This part is the fixed pivot of a belt tensioner arm on a mower.

The arm's hub is 46 mm long and holds two PTFE-lined bushes, each of 20 mm bore and 20 mm length, set 1 mm in from the hub's ends. The hub must swing freely through 37° and have a little end float, however hard the pivot screw is tightened.

That screw is an M10. It passes through a 30 mm washer, this part and a 4 mm sheet, into a 10 mm steel plate. The washer and the sheet are the two end faces.

Belt and spring together load the outer bush with up to 600 N. The arm trembles with the belt rather than turning. Belt dust, some damp, no greasing. One per machine, 30 a year.

If the screw clamped the hub itself, the arm would lock. So this sleeve takes the clamping force, and the hub swings round it.

Its length decides the float: 46.4 mm against the hub's 46 leaves 0.4 mm, however tight the screw is. The outside is 19.92 mm, which gives 0.08 mm in the 20 mm bushes. The 10.5 mm bore passes the M10 screw.

The wall is then 4.7 mm and the section 225 mm². A preload of about 25 kN puts 111 MPa on it, so the sleeve doesn't shorten enough to matter. The bush sees 600 / (20 x 20) = 1.5 MPa, little for a PTFE lining.

It is a plain lathe part with 0.5 mm chamfers, which also spare the linings at assembly. Zinc-plated steel wouldn't suit the running face. Zinc is soft: the trembling bush would rub it through, and the bare steel would then rust and wear the lining. So the sleeve is of free-cutting stainless steel 1.4305, unplated and polished to Ra 0.4 on the outside. Its yield strength of at least 190 MPa carries the 111 MPa, and also the 141 MPa on the end faces, where the chamfers leave 177 mm².

CAD program (OpenSCAD, mm):

```openscad
// Jockey sleeve.

$fn = 96;

PLAY = 0.2;
JOCKEY_HUB_L = 46;
JOCKEY_SLEEVE_BORE = 10.5;
JOCKEY_BUSH = [23, 20, 20];

JOCKEY_SLEEVE_L = JOCKEY_HUB_L + 2 * PLAY;

lead = 0.5;
eps = 0.01;

// A cylinder whose ends change radius by the lead: inwards when positive, outwards when negative
module turned(d, length, lead) {
    r = d / 2;
    rotate_extrude()
        polygon([
            [0, 0], [r - lead, 0], [r, abs(lead)],
            [r, length - abs(lead)], [r - lead, length], [0, length]
        ]);
}

// Stainless steel 1.4305, unplated; the outside is polished to Ra 0.4, as the bushes run on it
difference() {
    turned(JOCKEY_BUSH[1] - 0.08, JOCKEY_SLEEVE_L, lead);
    turned(JOCKEY_SLEEVE_BORE, JOCKEY_SLEEVE_L, -lead);
    for (z = [-eps, JOCKEY_SLEEVE_L - eps])
        translate([0, 0, z])
            cylinder(d = JOCKEY_SLEEVE_BORE + 2 * lead, h = 2 * eps);
}
```
